On a spring-balanced lamp arm, two of these plates form the fixed half of the hinge. Positions are from the pivot, x forward along the level arm and z up.

- The plates are welded to both sides of a 7 mm spine, under a collar of 40 mm diameter. Its underside is at z = 49, its axis at x = −8.
- The arm's fork is 25 mm wide inside, with a 1 mm friction washer on each side. Its floor sweeps a 58 mm radius.
- Each plate holds a pivot bush, 12 mm outside and 8 mm long, and an 8 mm dowel, 22 mm long, at (−16, 29). The dowel takes up to 1,730 N between the two plates.
- The arm moves 20° up and 70° down. A 6 mm screw in each cheek, at (12, 29) when level, reaches 4.5 mm into the plate and must be stopped there; the pair takes 1.4 kN.
- A 6 mm pin at (44, 16) must lock the arm when level.
- No gap may close on a finger.
- 800 a year.

The fork leaves (25 − 2 − 7) / 2 = 8 mm for each plate. That thickness serves well: the dowel bears on 8 × 7.5 mm with 865 N, about 14 MPa, and a stop screw on 6 × 4.5 mm with 700 N, about 26 MPa.

The outline is a quadrant of 57 mm radius about the pivot. As the fork swings, its floor keeps 1 mm from this edge, so no gap closes on a finger there. A corner is cut away to clear the collar.

An arc slot, 6.6 mm wide on a 31.4 mm radius, guides the stop screw. Its ends allow for the 0.3 mm of play, so the screw meets them at 20° and 70°. A 6.5 mm hole takes the lock pin.

The material is S355, laser-cut and weldable. The holes for bush and dowel are reamed through both plates after welding, since heat would move them out of line.

The model, in FreeCAD:

```python
"""Elbow guard, drawn flat: y is the brief's z, and the thickness runs along z.

The origin is on the collar's axis, so the pivot is at (8, -29).
"""

from math import atan2, cos, degrees, hypot, radians, sin, sqrt
import FreeCAD as App
import Part
from FreeCAD import Vector

ELBOW_D = 40
ELBOW_BOTTOM = -41
SPINE_TOP = 20
SPINE_X = -17
GUARD_R = 57
GUARD_T = 8
PIVOT_X = 8
PIVOT_Z = -29
PIVOT_SEAT = 12
ANCHOR_X = -8
LIFT_UP, LIFT_DOWN, LIFT_STOP_X, LIFT_STOP_D, LIFT_SLOT_W = 20, 70, 20, 6, 6.6  # a screw in each cheek runs in an arc slot of the guards
LOCK_X = 52
LOCK_Z = -13
LOCK_HOLE = 6.5
LINK_PIN_D = 8
TIGHT = 0.03

GUARD_HOLES = [(PIVOT_X, PIVOT_Z, PIVOT_SEAT), (ANCHOR_X, 0, LINK_PIN_D - TIGHT), (LOCK_X, LOCK_Z, LOCK_HOLE)]


def polar(r, angle):
    return Vector(r * cos(radians(angle)), r * sin(radians(angle)), 0)


def lift_slot():
    stop = (LIFT_STOP_X - PIVOT_X, -PIVOT_Z)
    r = hypot(*stop)
    level, play = degrees(atan2(stop[1], stop[0])), degrees((LIFT_SLOT_W - LIFT_STOP_D) / 2 / r)
    start, end = level - LIFT_DOWN + play, level + LIFT_UP - play
    middle = (start + end) / 2
    inner, outer = r - LIFT_SLOT_W / 2, r + LIFT_SLOT_W / 2
    end_tip = polar(r, end) + polar(LIFT_SLOT_W / 2, end + 90)
    start_tip = polar(r, start) + polar(LIFT_SLOT_W / 2, start - 90)
    arcs = [
        Part.Arc(polar(outer, start), polar(outer, middle), polar(outer, end)),
        Part.Arc(polar(outer, end), end_tip, polar(inner, end)),
        Part.Arc(polar(inner, end), polar(inner, middle), polar(inner, start)),
        Part.Arc(polar(inner, start), start_tip, polar(outer, start)),
    ]
    slot = Part.Face(Part.Wire([arc.toShape() for arc in arcs])).extrude(Vector(0, 0, GUARD_T))
    return slot.translated(Vector(PIVOT_X, PIVOT_Z, 0))


front_x = ELBOW_D / 2 + 0.3
arc_top = PIVOT_Z + sqrt(GUARD_R**2 - (front_x - PIVOT_X) ** 2)
arc_bottom_x = PIVOT_X + sqrt(GUARD_R**2 - (ELBOW_BOTTOM - PIVOT_Z) ** 2)

arc_start = Vector(arc_bottom_x, ELBOW_BOTTOM, 0)
arc_end = Vector(front_x, arc_top, 0)
front = Part.Arc(arc_start, Vector(PIVOT_X + GUARD_R, PIVOT_Z, 0), arc_end).toShape()
sides = Part.makePolygon([
    arc_end,
    Vector(front_x, SPINE_TOP, 0),
    Vector(SPINE_X, SPINE_TOP, 0),
    Vector(SPINE_X, ELBOW_BOTTOM, 0),
    arc_start,
])
guard = Part.Face(Part.Wire([front] + sides.Edges)).extrude(Vector(0, 0, GUARD_T))

bottom_corners = [
    e for e in guard.Edges
    if e.BoundBox.ZLength > GUARD_T / 2 and e.BoundBox.YMax < ELBOW_BOTTOM + 0.1
]
guard = guard.makeFillet(2, bottom_corners)
guard = guard.cut(lift_slot())

for x, z, d in GUARD_HOLES:
    guard = guard.cut(Part.makeCylinder(d / 2, GUARD_T, Vector(x, z, 0)))

result = guard
Part.show(result)
```
